In a 630 A switch, two sprung blades close over a fixed copper blade 8 mm thick and 22 mm wide. Each face of the fixed blade needs a wear piece where the current is made and broken.

- Centre: 60 mm from the blades' shaft; the copper ends 6 mm further in.
- Closed, two moving fingers press with 38 N each, 2.75 to 5.75 mm either side of the centre line.
- The moving blade's face then stands 2.5 mm off the copper. Its own tips take half of that, and thin to 0.5 mm at their leading edge.
- Open, the moving blade springs inward by 0.9 mm. It must still enter freely, at 2 to 3 m/s.
- It may overrun by 6° before settling.
- The piece must resist welding and be brazeable to copper.
- Yearly need: 48,000.

Silver with tin oxide resists welding, but it brazes poorly. The tip is therefore pressed and sintered from powder with a back layer of fine silver for the braze. A constant section suits the press and wastes no silver.

Thickness is 1.25 mm, half of the 2.5 mm space. The flat is 14 mm long, so the fingers, at most 5.75 mm from the centre, rest fully on it.

The open blade stands 2.5 - 0.9 = 1.6 mm off the copper. Two full tips would collide. A ramp 3.75 mm long drops the end to 0.5 mm, and with the moving tip's 0.5 mm that leaves 0.6 mm to enter. The fingers then climb at 1 in 5, and the arc burns the ramps instead of the flat.

The second ramp leads the front finger back up after an overrun. It also makes the tip symmetrical, so it can't be brazed on the wrong way round. At 21.5 x 10 mm it stays within the copper.

The part in CadQuery (millimetres):

```python
"""Contact tip. The fixed one, with a ramp at both ends. Its back is a layer of fine silver, for the braze; the tips get contact grease.
The origin is in the middle of its back, 60 mm from the blades' shaft; x points away from the copper, z away from the shaft."""

import cadquery as cq

TIP_H = 10
TIP_T = 1.25
TIP_FLAT = 14
TIP_RAMP = (3.75, 0.75)  # length, drop: the tips make and break on these ramps, and their flats stay clean

run, drop = TIP_RAMP
half = [(TIP_T, TIP_FLAT / 2), (TIP_T - drop, TIP_FLAT / 2 + run), (0, TIP_FLAT / 2 + run)]
tip = (
    cq.Workplane("XY")
    .polyline(half + [(x, -y) for x, y in half[::-1]])
    .close()
    .extrude(TIP_H / 2, both=True)
)

result = tip
```
